Design the stiff outer segment of a prosthetic ring finger, 500 a year, which bends about 90 degrees at its joint and carries a soft silicone pad on its palm side. From the joint axis, it turns with a 3 mm shaft in a fork 9.6 mm wide, is steered by a link eye 3.8 mm wide on a 1.5 mm pin 5.5 mm to the palm and 7 mm toward the tip, and leaves room round the shaft for a return spring 7.1 mm across and 6.1 mm wide. When straight it rests on the neighbouring link's end, 2 mm wristward and 4.3 to 5.4 mm behind the axis, under 32 N at the pad 36 mm out; the finger should end 38 to 47 mm from the joint, and it gets wet.

A hand-like shape with a nail, a slotted root and a seat for the pad is one moulding, and would be slow to mill. Glass-filled nylon gives it the stiffness.

The push asks 32 x 36 = 1,150 N mm, which the stop takes at a lever of about 4.8 mm: 240 N. Two heels at the back of the root land there, one on each side of the slot, so the steering link is spared.

The root is 9.2 mm wide. Its slot is 5 mm wide at the mouth for the link's eye and widens for the spring to 6.6 mm at the mouth and 6.2 mm at the floor, all with draft. The pivot and pin holes are drilled in a jig after moulding, because they set the finger's alignment.

Silicone holds poorly on nylon, so a fin about 2 mm thick stands in the pad's seat with four 2 mm cross holes for the silicone to run through. The tip ends 42 mm from the joint.

The part in CadQuery (millimetres):

```python
"""Ring fingertip."""

import math
import cadquery as cq

LENGTH, CURL = 42, 0.85  # length, share of the middle one's curl
LINK_LIP = 2
FORK_GAP = 9.6
TONGUE_W = 9.2
CUTTER_R = 1.7  # the heels' corners, rounded to suit the milled ones in the neighbouring link's end
FINGERTIP = [(-6, 7, -5.3, 0, 8.2, 3, 3), (14, 7, -5.2, 0, 8, 3, 2.6), (24, 6.9, -3.8, 1, 8, 2.8, 2.4),
             (34, 6.8, -0.8, 3.8, 11.2, 2.7, 2.3), (44, 6.8, 3.8, 8, 16, 2.7, 2.2), (52, 6.6, 8.4, 12, 19.6, 2.7, 2.2)]
TIP_DOME, NAIL_L, NAIL_R, TIP_SEAM, KEEL_W = 8, 10.5, 14, 0.4, 7
FIN_T, FIN_H, FIN_SHORT_OF, KEY_D, KEY_H, KEY_FROM, KEYS = 2.4, 4.4, 5, 2, 1.9, 17.5, 4
ROOT_R, ROOT_SLOT_W, ROOT_SLOT_TOP, ROOT_FLOOR, PAD_NOTCH = 4.1, 4.8, 9.3, -3.9, (1.4, 6.4, 25)  # the notch over the eye: diameter, y, flare
SPRING_ROOM_W, SPRING_ROOM_TOP = 6.7, 4.4
NOTCHES = [(7, 9.2), (10.2, 12.9)]  # side notches of the distal piece, from and to
EYE_PIN = (5.5, 7)
SMALL_PIN = 1.5
PIVOT_D = 3
DRAFT = 1.5


def polar(r, degrees):
    return r * math.cos(math.radians(degrees)), r * math.sin(math.radians(degrees))


def lobes(circles):
    """A (y, z) outline that runs anticlockwise round circles (u, v, r): r is 0 at a sharp corner."""
    normals = []
    for (u, v, r), (u2, v2, r2) in zip(circles, circles[1:] + circles[:1]):
        normals.append(math.degrees(math.atan2(v2 - v, u2 - u) - math.acos((r - r2) / math.hypot(u2 - u, v2 - v))))
    sketch = cq.Workplane("YZ")
    for i, ((u, v, r), a, b) in enumerate(zip(circles, normals[-1:] + normals[:-1], normals)):
        turn = (b - a) % 360
        start, middle, end = [(u + du, v + dv) for du, dv in (polar(r, a + turn * k / 2) for k in range(3))]
        sketch = sketch.lineTo(*start) if i else sketch.moveTo(*start)
        if r:
            sketch = sketch.threePointArc(middle, end)
    return sketch.close()


def across(points, width):
    """A (y, z) outline extruded width wide about the middle."""
    return cq.Workplane("YZ").polyline(points).close().extrude(width / 2, both=True)


def upright(points, z0, z1):
    """An (x, y) outline extruded from z0 to z1."""
    return cq.Workplane("XY").workplane(offset=z0).polyline(points).close().extrude(z1 - z0)


def between(rows, z):
    """The row at z, on curves that pass through the given rows and never overshoot them."""
    rates = [[(v - u) / (b[0] - a[0]) for u, v in zip(a, b)] for a, b in zip(rows, rows[1:])]
    slopes = [rates[0], *([2 * p * q / (p + q) if p * q > 0 else 0 for p, q in zip(a, b)] for a, b in zip(rates, rates[1:])), rates[-1]]
    k = min(max(sum(r[0] <= z for r in rows) - 1, 0), len(rows) - 2)
    h = rows[k + 1][0] - rows[k][0]
    t = (z - rows[k][0]) / h
    return [(1 + 2 * t) * (1 - t) ** 2 * a + t * (1 - t) ** 2 * h * p + t * t * (3 - 2 * t) * b + t * t * (t - 1) * h * q
            for a, b, p, q in zip(rows[k], rows[k + 1], slopes[k], slopes[k + 1])]


def crown(f, n):
    """Height of a unit arch of fullness n at f, from -1 to 1."""
    return max(1 - abs(f) ** n, 0) ** (1 / n)


def stations(count, height, n):
    """Places from -1 to 1 at even steps along an arch."""
    fine = [-math.cos(k * math.pi / 2000) for k in range(2001)]
    run = [0]
    for a, b in zip(fine, fine[1:]):
        run.append(run[-1] + math.hypot(b - a, height * (crown(b, n) - crown(a, n))))
    places = [-1]
    for k in range(1, count):
        s = run[-1] * k / count
        i = sum(r <= s for r in run) - 1
        places.append(fine[i] + (fine[i + 1] - fine[i]) * (s - run[i]) / (run[i + 1] - run[i]))
    return places + [1]


def digit(rows, dome):
    """A fingertip along z, closed by a dome."""
    start, neck, wires = rows[0][0], rows[-1][0] - dome, []
    places = stations(12, 1, 2.5)
    count = round((neck - start) / 2.4)
    levels = [(start + (neck - start) * k / count, 1) for k in range(count)]
    levels += [(neck + polar(dome, a)[1], polar(1, a)[0]) for a in range(0, 85, 14)]
    for z, f in levels:
        row = between(rows, z)
        half, mid, edges = row[1] * f, row[3], []
        for k, n, side in ((2, row[5], -1), (4, row[6], 1)):
            high = abs(row[k] - mid) * f
            lean = high * math.tan(math.radians(2 * DRAFT))
            points = [cq.Vector(side * s * (half - lean * crown(s, n)), mid + side * high * crown(s, n), z) for s in places]
            edges.append(cq.Edge.makeSpline(points, parameters=list(range(len(points)))))
        wires.append(cq.Wire.assembleEdges(edges))
    return cq.Workplane(obj=cq.Solid.makeLoft(wires))


def row_line(rows, column, offset, z0, z1):
    """Points (y, z) along one column of a digit's rows."""
    return [(between(rows, z)[column] + offset, z) for z in (z0 + (z1 - z0) * k / 16 for k in range(17))]


def before(line, corners, width):
    """All that lies on the palm side of a line (y, z), width wide about the middle."""
    sketch = cq.Workplane("YZ").spline(line, parameters=list(range(len(line)))).lineTo(60, line[-1][1])
    for corner in corners:
        sketch = sketch.lineTo(*corner)
    return sketch.close().extrude(width / 2, both=True)


def wedge(width, y0, y1):
    """The corners (x, y) of an outline, width across at y0, that narrows by 1 degree a side toward y1."""
    less = abs(y1 - y0) * math.tan(math.radians(1))
    return [(width / 2, y0), (width / 2 - less, y1), (less - width / 2, y1), (-width / 2, y0)]


# The middle fingertip's rows, shortened and curled more or less beyond the root
root_row = FINGERTIP[1]
stretch = (LENGTH - root_row[0]) / (FINGERTIP[-1][0] - root_row[0])
rows = FINGERTIP[:2] + [
    (root_row[0] + (r[0] - root_row[0]) * stretch, r[1], *(y - (r[3] - root_row[3]) * (1 - CURL) for y in r[2:5]), *r[5:])
    for r in FINGERTIP[2:]
]

# Room for the spring and the coupling link's eye; its lower part opens on the back
slot = across(
    [(10, -8), (10, ROOT_SLOT_TOP + 0.1), (ROOT_FLOOR, ROOT_SLOT_TOP - 0.2), (ROOT_FLOOR, 0.9), (-7, 0.7), (-7, -7)], 10
).intersect(upright(wedge(ROOT_SLOT_W + 0.2, 10, -8), -10, 20))
coils = across(
    [(10, -7), (10, SPRING_ROOM_TOP + 0.25), (ROOT_FLOOR, SPRING_ROOM_TOP), (ROOT_FLOOR, -7)], 10
).intersect(upright(wedge(SPRING_ROOM_W, 10, -8), -10, 20))
root_slot = slot.union(coils)

# The distal piece and its pad as one
tongue = lobes(
    [(0, 0, ROOT_R), (EYE_PIN[0], EYE_PIN[1] - 0.5, 2.4), (8, 12, 0), (-7, 12, 0), (-7, -0.8, 0), (-4, -1.1, 0)]
).extrude(10, both=True)
full = across([(-9, 6), (0, 5.8), (12, 10), (40, 10), (40, 70), (-9, 70)], 30)
heels = (
    cq.Workplane("XZ")
    .center(0, (ROOT_R - LINK_LIP) / 2)
    .rect(FORK_GAP, ROOT_R + LINK_LIP)
    .extrude(7)
    .edges("|Y")
    .fillet(CUTTER_R)
)
cheeks = upright(wedge(TONGUE_W, 0, 12) + wedge(TONGUE_W, 0, -12)[2:0:-1], -10, 20)

root = cq.Vector(0, between(rows, LENGTH - NAIL_L)[2] + 0.4, LENGTH - NAIL_L)
along = (cq.Vector(0, rows[-1][3] - 2, LENGTH) - root).normalized()
nail_top = rows[-1][3] - 1
nail = upright([(-10, -10), (10, -10), (10, nail_top), (-10, nail_top)], root.z, LENGTH + 1).cut(
    cq.Workplane(obj=cq.Solid.makeCylinder(
        NAIL_R, 60, root + along.cross(cq.Vector(1, 0, 0)) * NAIL_R - along * 20, along
    ))
)
pad_notch = cq.Workplane(obj=cq.Solid.makeCone(
    PAD_NOTCH[0] / 2,
    PAD_NOTCH[0] / 2 + 2.5 * math.tan(math.radians(PAD_NOTCH[2])),
    2.5,
    cq.Vector(0, PAD_NOTCH[1], ROOT_SLOT_TOP),
    cq.Vector(0, 1, 0),
))

tip = (
    digit(rows, TIP_DOME)
    .intersect(full.union(tongue.union(heels).intersect(cheeks)))
    .cut(root_slot)
    .cut(nail)
    .cut(pad_notch)
)
for k, (z0, z1) in enumerate(NOTCHES):
    for side in (-1, 1):
        notch = (
            cq.Workplane("YZ")
            .workplane(offset=side * 4.3)
            .polyline([(-7, z0 - 0.1), (-0.3, z0 + (0.1 if k else 1)), (-0.3, z1 - 0.1), (-7, z1 + 0.1)])
            .close()
            .extrude(side * (9 - 4.3))
        )
        tip = tip.cut(notch.cut(cheeks))

# The groove in the distal piece that keys the pad
keel = before(row_line(rows, 2, 2, 12, LENGTH - TIP_DOME), [(60, 11)], 20).intersect(
    upright(wedge(KEEL_W + 0.4, 20, -6), 0, 60)
)

end = LENGTH - FIN_SHORT_OF
fin = (
    across([(-6, 8), (20, 8), (20, end), (-6, end + 0.5)], 10)
    .intersect(upright(wedge(FIN_T, -6, 20), 0, 60))
    .cut(before(row_line(rows, 3, FIN_H, 7, end + 1), [(60, 7)], 10))
)

# The cross holes (y, z) of the fin
pitch = (LENGTH - TIP_DOME - KEY_FROM) / (KEYS - 1)
pad_keys = [(between(rows, z)[3] + KEY_H, z) for z in (KEY_FROM + k * pitch for k in range(KEYS))]

# What the soft pad takes of a fingertip: the palm side and the keel, round the fin
pad_room = (
    before(row_line(rows, 3, TIP_SEAM, 14.5, LENGTH + 1), [(60, 9), (11, 9)], 30)
    .union(keel)
    .cut(fin)
)

result = (
    tip.cut(pad_room)
    .cut(cq.Workplane("YZ").circle(PIVOT_D / 2).extrude(10, both=True))
    .cut(cq.Workplane("YZ").pushPoints([EYE_PIN]).circle(SMALL_PIN / 2).extrude(10, both=True))
    .cut(cq.Workplane("YZ").pushPoints(pad_keys).circle(KEY_D / 2).extrude(FIN_T, both=True))
)
```
